- Carries water through the barrel of a pressure-washer gun, from the valve block to the lance coupling, and is the barrel's backbone.
- Both neighbours are brass with Rp1/4 ports. Their faces stand 415 mm apart on one straight axis, and each port takes 8.5 mm of thread.
- A moulded plastic barrel surrounds it, with 26 mm of room inside. Its ribs can be bored to suit.
- 159 bar, peaks of 210 bar, 8.3 L/min.
- Users lean on the lance and drop the gun. The pipe must not bend or crack at its threads.
- Always wet, with detergent traces; 50,000 a year.

The weakest place is under the thread, so the wall is chosen there. Pipe of 13.5 mm outside takes R1/4 threads directly. With a 3.6 mm wall, about 2.6 mm remains below the thread's root. At 210 bar the hoop stress there is near 39 MPa, against a yield of about 205 MPa for even annealed 304 stainless. Pressure alone would allow a thinner wall; the rest is reserve for knocks and leaning.

For leaning, that reserve is too small at the annealed yield. The section under the thread would give way at about 27 N·m, and the lance's tip is 470 mm beyond the coupling's port face, so about 58 N across the tip would start to bend the pipe at its thread. A leaning user can push harder than that. The pipe is therefore of cold-drawn 304, left unannealed after its last draw, with a yield of at least 500 MPa. That raises the limit to about 67 N·m, or 140 N across the tip; a heavier lean would still bend it. A thicker wall would add little, because the thread fixes the outside.

The 6.3 mm bore that remains is ample. Water runs at 4.4 m/s and loses about 0.2 bar over the length.

Length follows from the ports: 415 + 2 × 8.5 = 432 mm. Each end is threaded over 13 mm, so the taper can tighten before the thread runs out. Sealant on the threads closes the joints.

304 stainless needs no coating that threading would cut through. The only operations are sawing and threading, the same at both ends.

CAD program (CadQuery, mm):

```python
"""Barrel pipe, of cold-drawn 304 stainless with a yield of at least 500 MPa."""

import cadquery as cq

SPIGOT_D = 14
R_QUARTER = (13.16, 1.337, 11.8)
GROOVE = 2.65


def length(steps):
    return sum(step[1] for step in steps)


PIPE_D = 13.5
PIPE_WALL = 3.6
PIPE_IN = 8.5
PIPE_THREAD = 13
BLOCK_X = 393
COUPLING_X = -43
SPIGOT = [(17.3, 16), (20.3, 5), (SPIGOT_D - 0.05, 4.5), (11, GROOVE), (SPIGOT_D - 0.05, 2.85)]
SPIGOT_X = COUPLING_X + length(SPIGOT[:2])
BARREL_PIPE_L = BLOCK_X - SPIGOT_X + 2 * PIPE_IN

run = BARREL_PIPE_L

middle = (
    cq.Workplane("XY")
    .workplane(offset=PIPE_THREAD)
    .circle(PIPE_D / 2)
    .extrude(run - 2 * PIPE_THREAD)
)

result = (
    cq.Workplane("XY")
    .circle(R_QUARTER[0] / 2)
    .extrude(run)
    .union(middle)
    .faces(">Z")
    .workplane()
    .hole(PIPE_D - 2 * PIPE_WALL)
)
```
